Inside a prosthetic forearm, two slides pull the finger and thumb tendons. Design the frame that guides them. z runs down from the wrist block's flat lower face, x from its middle, y back from the cord's plane.

- Slides: 12 wide, at x −8 and 10.6, backs at y 6.3, each with a dovetail 8.4 at the neck, 11.2 wide, 2.8 thick. Both stop downward at z 71.1, after strokes of 26 and 3.3. The first carries a crossbar from x −20.2 to 2.7.
- Cord, 1.5 mm: comes down at x 10.6, must turn up to x −1.8, returns at x −14.2 and leaves downward into a 4 mm sheath that bears on your part. For the turn use the stock pulley, 13 × 6, on a 4 × 14 dowel.
- Room: oval bore 52 × 30, fuller than an ellipse (exponent 2.3), centred at (0.9, 1); a dome at z 89.

The cord pulls 200 N at worst. Setting screws on the slides face forward.

The slides' screws face forward, so the frame is a channel open at the front, 45.2 mm wide and 19 mm deep, with three corners cut to clear the bore. The back is 5.8 mm thick and holds two greased dovetail grooves with 0.25 mm of play; 3 mm remains behind them.

The pulley is pulled up with 2 × 200 N and the sheath pushes up with 200 N. These 600 N go up back and walls into the wrist block, about 265 mm² in compression, or 2.3 MPa on average. The cord runs 6.4 mm in front of the section's centroid, and this bending adds 600 × 6.4 × 13.1 / 7,600 = 6.6 MPa at the front edges of the walls: about 9 MPa there, where PETG bears some 45. Two tenons and one tapping screw therefore only locate the frame.

An 8 mm foot stops both slides. The sheath sits 4.5 mm deep in it, above which 3.5 mm is left: 200 / (π × 4.5 × 3.5) = 4 MPa in shear. The pulley lies half in the foot, in a housing that reaches z 87.6. A 0.4 mm shoulder keeps its outer ring off the wall.

It is solid PETG, printed on its back with the dovetails up. The dowel's seat is reamed, with a small hole behind to drive the dowel out.

The part in build123d (millimetres):

```python
"""Tensioner guide. Here z runs up, and the brief's origin lies at (-1, 17.5, 215.6)."""

from build123d import *

BASE = (Align.CENTER, Align.CENTER, Align.MIN)
TOP = (Align.CENTER, Align.CENTER, Align.MAX)
LEAD_IN = 0.4  # chamfer on tenons and the mouths of holes
ARM_X = -1
BLOCK_FLOOR = 229.6
SPIGOT_Z = 215.6
CORD_HOLE = 2
SHEATH_D = 4
SHEATH_PLAY = 0.5
GUIDE_SEAT = 4.5  # where the sheath's end bears, above the underside of the foot
PULL = 26  # the pinch takes 18 mm of it and a fist 24; the rest goes to stretch
THUMB_PULL = 3.3  # the slide's stop holds the thumb where index and middle finger meet it
SHEAVE = (4, 13, 6)
CORD_R, SHEAVE_ROOM, SHEAVE_PLAY = 6.2, 7.5, 0.4  # to the middle of the cord, and to the wall that keeps it in the groove
RACE_SHOULDER = 6.6  # across: the inner ring stops on it as the dowel is pressed through, and the outer ring stays clear of the wall
TENSION_Y, FINGER_X = 17.5, -8
CORD_X, RETURN_X, THUMB_X = (FINGER_X + k * CORD_R for k in (-1, 2, 3))
SLIDES = {"finger": dict(x=FINGER_X, pull=PULL), "thumb": dict(x=THUMB_X, pull=THUMB_PULL)}
SLIDE_BACK = 23.8
SLIDE_PLAY = 0.25
WINDOW_T = SHEAVE[2] + 2 * SHEAVE_PLAY
SHEAVE_Z = 186
DOWEL = (4, 14)
DOWEL_SEAT_D = 3.97
DOWEL_SINK = 0.2
KNOCK_OUT = 2
REST_T = 2.5
DOVETAIL_NECK, DOVETAIL_W, DOVETAIL_T, DOVETAIL_LANDS = 8.4, 11.2, 2.8, (0.9, 0.5)  # the lands blunt the lip and the foot
GUIDE_X, GUIDE_WALLS, GUIDE_T, GUIDE_FRONT, GUIDE_CORNERS = (-23.6, 21.6), (2.8, 4.4), 5.8, 10.8, (1.8, 5.8, 4.1)  # the corners that clear the shell
FOOT_Z, FOOT_WALL, RETURN_DROP, TENON_W, TENON_H, TENON_Y = (136.5, 144.5), 2, 7, 2.8, 3, (13, 21)
GUIDE_SCREW = ((FINGER_X + THUMB_X) / 2, 27)
GUIDE_HOLES = (2.4, 3.4, 6.5)
GUIDE_PILOT = 20.5
WRIST = Pos(ARM_X, 0, 0)
GUIDE_Y = SLIDE_BACK + SLIDE_PLAY
LANES = {name: WRIST * Pos(s["x"], 0, 0) for name, s in SLIDES.items()}
FACING = Rot(90, 0, 0)  # z toward the front
SHEAVES = {"finger": LANES["finger"] * Pos(0, TENSION_Y, SHEAVE_Z) * FACING, "return": WRIST * Pos(RETURN_X, TENSION_Y, FOOT_Z[1] - RETURN_DROP) * FACING}
DOWEL_FLOOR = GUIDE_FRONT + DOWEL_SINK + DOWEL[1]  # the y on which the dowel stops
DOWEL_DROP = Pos(0, 0, TENSION_Y - DOWEL_FLOOR)
SEAT = WRIST * Pos(CORD_X, TENSION_Y, FOOT_Z[0])


def block(x, y, z):
    """A box between the given limits."""
    return Solid.make_box(x[1] - x[0], y[1] - y[0], z[1] - z[0], Plane((x[0], y[0], z[0])))


def cut(*tools):
    add(list(tools), mode=Mode.SUBTRACT)


def tenon(play):
    # Two tenons on the guide's head, which locate it under the wrist block
    left, right, z = FINGER_X + DOVETAIL_W / 2 + 1, THUMB_X - DOVETAIL_W / 2 - 1, (SPIGOT_Z, SPIGOT_Z + TENON_H + play)
    return [WRIST * block((x0 - play, x1 + play), (y0 - play, y1 + play), z)
            for x0, x1, y0, y1 in ((left, right, GUIDE_Y, GUIDE_Y + GUIDE_T), (GUIDE_X[1] - GUIDE_WALLS[1], GUIDE_X[1] - GUIDE_WALLS[1] + TENON_W, *TENON_Y))]


GUIDE_SCREW_AT = WRIST * Pos(*GUIDE_SCREW, BLOCK_FLOOR - 2)


def dovetail(x, z0, z1, play=0):
    neck, wide = DOVETAIL_NECK / 2, DOVETAIL_W / 2
    flank = [(neck, 0), (neck, DOVETAIL_LANDS[0]), (wide, DOVETAIL_T - DOVETAIL_LANDS[1]), (wide, DOVETAIL_T)]
    with BuildPart() as foot:
        with BuildSketch(Plane((x, SLIDE_BACK, z0))):
            Polygon(*flank, *[(-u, v) for u, v in reversed(flank)], align=None)
            if play:
                offset(amount=play, kind=Kind.INTERSECTION)
        extrude(amount=z1 - z0)
    return foot.part


def dowel_window(at, shape, shoulder=False):
    # Room for what turns on a dowel; the dowel's reamed, blind seat from the front; and a small hole behind, through which it is driven out
    with BuildPart() as room:
        extrude(shape, amount=WINDOW_T / 2, both=True)
        if shoulder:
            with Locations((0, 0, -WINDOW_T / 2)):
                Cone(RACE_SHOULDER / 2 + SHEAVE_PLAY, RACE_SHOULDER / 2, SHEAVE_PLAY, align=BASE, mode=Mode.SUBTRACT)
        with Locations(DOWEL_DROP):
            Cylinder(DOWEL_SEAT_D / 2, DOWEL[1] + REST_T, align=BASE)
            Cylinder(KNOCK_OUT / 2, GUIDE_T, align=TOP)
    return at * room.part


# A channel under the wrist block, whose walls take the cord's thrust: a greased dovetail for each slide, and a foot that stops them
(left, right), back, centre = GUIDE_X, GUIDE_Y + GUIDE_T, SHEAVES["return"]
with BuildSketch() as pocket:
    Circle(SHEAVE_ROOM)
    Rectangle(2 * SHEAVE_ROOM, RETURN_DROP + 1, align=(Align.CENTER, Align.MIN))
with BuildPart() as guide:
    with BuildSketch(Plane(WRIST * Pos(0, 0, FOOT_Z[0]))):
        nose, heel, corner = GUIDE_CORNERS
        Polygon((left + nose, GUIDE_FRONT), (right, GUIDE_FRONT), (right, back - corner), (right - corner, back),
                (left + heel, back), (left, back - heel), (left, GUIDE_FRONT + nose), align=None)
    extrude(amount=SPIGOT_Z - FOOT_Z[0])
    cut(WRIST * block((left + GUIDE_WALLS[0], right - GUIDE_WALLS[1]), (GUIDE_FRONT, GUIDE_Y), (FOOT_Z[1], SPIGOT_Z)))
    # Housing of the return sheave, which drops in from above
    with BuildSketch(Plane(centre).offset(TENSION_Y - GUIDE_FRONT)):
        Circle(SHEAVE_ROOM + FOOT_WALL)
        Rectangle(3 * SHEAVE_ROOM, 2 * SHEAVE_ROOM, align=(Align.CENTER, Align.MIN), mode=Mode.SUBTRACT)
    extrude(amount=GUIDE_FRONT - back)
    cut(dowel_window(centre, pocket.sketch, shoulder=True))
    add(tenon(0))
    chamfer([edge for face in guide.faces().group_by(Axis.Z)[-1] for edge in face.edges()], LEAD_IN)
    cut(*[WRIST * dovetail(slide["x"], FOOT_Z[1], SPIGOT_Z, SLIDE_PLAY) for slide in SLIDES.values()])
    with Locations(SEAT):
        Cylinder((SHEATH_D + SHEATH_PLAY) / 2, GUIDE_SEAT, align=BASE, mode=Mode.SUBTRACT)
        Cylinder(CORD_HOLE / 2, FOOT_Z[1] - FOOT_Z[0], align=BASE, mode=Mode.SUBTRACT)
    chamfer([edge for edge in guide.edges().filter_by(GeomType.CIRCLE) if abs(edge.radius - CORD_HOLE / 2) < 0.01 and abs(edge.arc_center.Z - FOOT_Z[1]) < 0.01
             or abs(edge.radius - DOWEL_SEAT_D / 2) < 0.01 and abs(edge.arc_center.Y - GUIDE_FRONT) < 0.01], LEAD_IN)
    with Locations(GUIDE_SCREW_AT):
        Cylinder(GUIDE_HOLES[0] / 2, GUIDE_PILOT, align=TOP, mode=Mode.SUBTRACT)

result = guide.part
```
